Design the plate that ties a toothed belt to a moving carriage. The belt is 20 mm wide with teeth at 5 mm pitch, 1.2 mm high, 1.8 mm across the tip and with 20 degree flanks. Its back lies in a clamp body 40 mm long and 33 mm wide, which has four M3 threads, 30 mm apart along the belt and 26 mm across. The plate closes the body from the toothed side and must pass 310 N into it without slip. Measured from the plane at the teeth's roots, a drive pulley's rim passes at 9.2 mm. The belt's other strand passes nearer, where an idler on each side of that pulley presses it toward the plate: its tooth tips are at 7.3 mm, and at 5.3 mm when the idlers' eccentrics are turned to their lowest. Plate and screw heads must stay under 5.3 mm. Inductive end switches with a 4 mm range have to detect the plate as it goes by. A hundred are needed each year.

Friction on a smooth polyurethane belt is a poor way to hold 310 N, so the plate grips the teeth. Eight grooves at 5 mm pitch fill the body's 40 mm length and leave 39 N a tooth, or 1.6 MPa on a flank 20 x 1.2 mm.

The grooves follow the tooth's section and are 1.3 mm deep, so the belt seats before the teeth bottom. They run right across the plate, which lets a cutter pass straight through.

Mild steel is what the inductive switches sense best; aluminium would shorten their range. The blank is laser-cut from 3.4 mm sheet, then grooved and drilled on the mill. Under the grooves 2.1 mm remains. With a low M3 button head of 1.7 mm, the stack is 5.1 mm high and clears the pulley by 4 mm, but the belt under the idlers by only 0.2 mm at their lowest setting. The heads stand just outside the belt's width, and the plate alone passes its teeth with 1.9 mm to spare. No higher head may be fitted: a 3 mm cap head would make the stack 6.4 mm.

CAD program (FreeCAD, mm):

```python
"""Travel clamp plate."""

import math
import FreeCAD as App
import Part
from FreeCAD import Vector

t10 = 3.42
CLEAR = {3: 3.4, 4: 4.5, 5: 5.5, 6: 6.6, 8: 9, 10: 11, 12: 13.5}  # ISO 273 medium
belt_pitch = 5
clamp_l = 40
clamp_w = 33
clamp_teeth = 8
groove_h = 1.3
clamp_pitch = (30, 26)

# T5 to ISO 17396
tooth_tip = 1.8
flank = 20
BOTH = (1, -1)


def grid(pitch, z=0, centre=(0, 0)):
    return [Vector(centre[0] + i * pitch[0] / 2, centre[1] + j * pitch[1] / 2, z) for i in BOTH for j in BOTH]


def groove(x):
    """A belt tooth groove across the plate, open at the top."""
    bottom = tooth_tip / 2
    top = bottom + groove_h * math.tan(math.radians(flank))
    y = -clamp_w / 2
    profile = Part.makePolygon([
        Vector(x - top, y, 0),
        Vector(x - bottom, y, -groove_h),
        Vector(x + bottom, y, -groove_h),
        Vector(x + top, y, 0),
        Vector(x - top, y, 0),
    ])
    return Part.Face(profile).extrude(Vector(0, clamp_w, 0))


clamp_grooves = [(k - (clamp_teeth - 1) / 2) * belt_pitch for k in range(clamp_teeth)]
clamp_plate_holes = [Part.makeCylinder(CLEAR[3] / 2, t10, at) for at in grid(clamp_pitch, -t10)]

plate = Part.makeBox(clamp_l, clamp_w, t10, Vector(-clamp_l / 2, -clamp_w / 2, -t10))
plate = plate.cut([groove(x) for x in clamp_grooves])
plate = plate.cut(clamp_plate_holes)

result = plate.removeSplitter()
Part.show(result)
```
